The back of the rover's electronics box is a removable panel, and the equipment inside hangs on it. Datum: the middle of the lower edge, seen from behind, x to the right and z up.

The box is 550 wide and 258 high. It offers M4 threads at z 13 and 245 for x 0 and ±239, and at x ±262 for z 36 and 222. An equipment plate of about 1.5 kg, loaded, is held at six M4 points: x 0 and ±226, z 34 and 174. It sits 14 mm ahead of the panel's outer face. Landings reach 3.6 g.

A self-adhesive light strip, 12 mm wide, runs across the outside at z 215. Its lead enters through a grommet for a 16 mm hole at x −242.5. The outside should look clean, with no screw heads from the equipment. One a year.

In a landing the equipment pulls with 1.5 × 9.81 × 3.6 = 53 N, about 9 N at each of its six points. A flat 1.5 mm sheet of 5052 is enough, held by ten screws round its edge in 4.5 mm clearance holes.

Screws through the panel for the equipment would show outside. Instead there are six 7.1 mm holes for blind threaded standoffs, pressed in flush from behind and painted over. They also set the 14 mm distance.

With no bends, the laser cuts the whole piece in one go: outline with 2 mm corners, screw holes, standoff holes and the 16 mm hole for the grommet. The edges are then broken, because people handle the panel, and it is powder coated against sun and scratches.

The model, in build123d:

```python
"""Rear panel."""

from build123d import *

FRAME_W = 550
CLEAR = {3: 3.4, 4: 4.5, 5: 5.5, 6: 6.6, 8: 9}  # clearance holes
BOX_W = FRAME_W
BOX_H = 258
SHEET = 1.5
SCREW_IN, SCREW_ALONG = 13, 36  # panel screws: from the edge, and from the corner
PANEL_ROWS = (3, 2)
LED_Z = 215
LED_GROMMET_X = -242.5
SMALL_GROMMET = (16, 20)
PLATE_Z = 104
PLATE_SCREWS = [(u, v) for u in (-226, 0, 226) for v in (-70, 70)]


def edge_screws(across, up):
    """(x, z) of the screws round a panel, evenly spaced along each edge."""
    spots = [((BOX_W - 2 * SCREW_ALONG) * (k / (across - 1) - 0.5), z) for k in range(across) for z in (SCREW_IN, BOX_H - SCREW_IN)]
    return spots + [(s * (BOX_W / 2 - SCREW_IN), SCREW_ALONG + (BOX_H - 2 * SCREW_ALONG) * k / (up - 1)) for s in (-1, 1) for k in range(up)]


PANEL_SCREWS = edge_screws(*PANEL_ROWS)


def panel(screws):
    """Lies flat: X across the rover, Y up."""
    with BuildPart() as sheet:
        with BuildSketch():
            RectangleRounded(BOX_W, BOX_H, 2, align=(Align.CENTER, Align.MIN))
            with Locations(*screws):
                Circle(CLEAR[4] / 2, mode=Mode.SUBTRACT)
        extrude(amount=SHEET)
    return sheet.part


with BuildPart() as rear:
    add(panel(PANEL_SCREWS))
    with Locations((LED_GROMMET_X, LED_Z)):
        Hole(SMALL_GROMMET[0] / 2)
    with Locations(*[(-u, PLATE_Z + v) for u, v in PLATE_SCREWS]):
        Hole(7.1 / 2)  # blind M4 standoffs, clinched in flush and painted over

result = rear.part
```
